A robot's head needs one internal bracket between its neck, its display and its helmet, 20 a year. Put the datum at the display's centre, on the face against which its standoffs rest, with y rearward and z up, in mm. The display is 121 x 76 with M2.5 threads at x ±56, z ±33, and its plugs enter from behind near z 25, into sockets that fill x ±30, z 21 to 29 and stand back to y 3. The helmet has M3 threads at x ±80, z -26 and -2, in the same plane. The neck offers a horizontal face at z 6, 56 wide and 25 deep, with four M3 screws from below on a 10 mm square centred at y 18. Below it the neck joint is 61 wide and reaches forward to y 0.5, with leads beside it. The tilt servo can stall at 1.5 N m.

Display and helmet share one plane and the neck's face is square to it, so one bend is enough. I laser cut the bracket from 2 mm 5052-H32 and bend back a tongue 30 mm wide.

The neck joint reaches into the plate's plane, so everything below z 12 is open over a width of 80 mm. That leaves about 9 mm beside the joint for leads. The display's corners are still held, on two side limbs, and ears 170 mm across the pair reach the helmet's threads. An 80 x 12 mm slot at z 27 is there for the display's sockets and plugs, but as drawn its lower edge is at z 21, level with the sockets' underside, and leaves them no clearance. The slot must move down 1 mm, to z 26, before the bracket is made.

The tongue carries clinched M3 nuts, because the screws come from below and nothing can hold a nut inside the head. The weakest place is the strip 9 mm high between the slot and the opening. At stall each side of it is twisted by 750 N mm, which gives 750 / (0.29 x 9 x 2²) = 72 MPa of shear, about two thirds of the shear yield. With the slot moved down the strip is 8 mm high and carries 750 / (0.28 x 8 x 2²) = 84 MPa, about three quarters of the shear yield, so it still holds.

The model, in CadQuery:

```python
"""Head carrier. Holds the display and the helmet on the neck fork; its front face is at y = 0, the display's middle at z = 0."""

import cadquery as cq

SHEET, BEND_R = 2, 2  # 5052 brackets
M25_CLEAR = 2.8
M3_CLEAR = 3.4
CLINCH_D = 4.2
SHAFT_OFFSET = 10
EAR_Z = 27
HORN_FACE = 44.5
BOLT_PITCH = 10  # square of four M3 that joins the brackets
HOLDER_WEB = 15
RELIEF = 2
FORK_LENGTH = 34
HUB_LENGTH = 19.5
DECK_Z = 215
NECK_Z = DECK_Z - EAR_Z + HORN_FACE + HUB_LENGTH
TILT_Z = NECK_Z + HOLDER_WEB
DISPLAY, DISPLAY_PITCH, DISPLAY_Z = (121, 76), (112, 66), 295
CARRIER_Y, CARRIER_GAP, CARRIER_TONGUE, CARRIER_EAR = -28, 80, (30, 3), (170, 36)
CARRIER_PITCH, CARRIER_Z = (160, 24), 281


def grid(pitch_x, pitch_y, x=0, y=0):
    return [(x + i * pitch_x / 2, y + j * pitch_y / 2) for i in (-1, 1) for j in (-1, 1)]


BOLT_HOLES = grid(BOLT_PITCH, BOLT_PITCH)


def facing(y):
    """The upright plane at y, seen from the front: it extrudes toward the front."""
    return cq.Workplane("XZ", origin=(0, y, 0))


CARRIER_SEAT = TILT_Z + FORK_LENGTH - DISPLAY_Z
CARRIER_PIVOT = -SHAFT_OFFSET - CARRIER_Y

root = CARRIER_SEAT + SHEET + BEND_R + RELIEF
ear = facing(SHEET).center(0, CARRIER_Z - DISPLAY_Z).rect(*CARRIER_EAR).extrude(SHEET)
gap = facing(SHEET).center(0, root - DISPLAY[1] / 2).rect(CARRIER_GAP, DISPLAY[1]).extrude(SHEET)
plate = (
    facing(SHEET)
    .rect(*DISPLAY)
    .extrude(SHEET)
    .union(ear)
    .cut(gap)
    .edges("|Y")
    .fillet(2)
    .copyWorkplane(facing(SHEET))
    .pushPoints(grid(*DISPLAY_PITCH))
    .circle(M25_CLEAR / 2)
    .cutBlind(SHEET)
    .pushPoints(grid(*CARRIER_PITCH, 0, CARRIER_Z - DISPLAY_Z))
    .circle(M3_CLEAR / 2)
    .cutBlind(SHEET)
    .pushPoints([(0, (root + DISPLAY[1] / 2) / 2 + 2)])
    .slot2D(CARRIER_GAP, 12)  # for the display's plugs
    .cutBlind(SHEET)
)

bend = SHEET + BEND_R
tip = CARRIER_TONGUE[1] - CARRIER_Y
tongue = (
    cq.Workplane("YZ")
    .moveTo(0, root)
    .lineTo(0, CARRIER_SEAT + bend)
    .tangentArcPoint((bend, CARRIER_SEAT), relative=False)
    .lineTo(tip, CARRIER_SEAT)
    .lineTo(tip, CARRIER_SEAT + SHEET)
    .lineTo(bend, CARRIER_SEAT + SHEET)
    .tangentArcPoint((SHEET, CARRIER_SEAT + bend), relative=False)
    .lineTo(SHEET, root)
    .close()
    .extrude(CARRIER_TONGUE[0] / 2, both=True)
    .edges("|Z and >Y")
    .fillet(3)
    .copyWorkplane(cq.Workplane("XY", origin=(0, CARRIER_PIVOT, CARRIER_SEAT)))
    .pushPoints(BOLT_HOLES)
    .circle(CLINCH_D / 2)
    .cutBlind(SHEET)
)

result = plate.union(tongue)
```
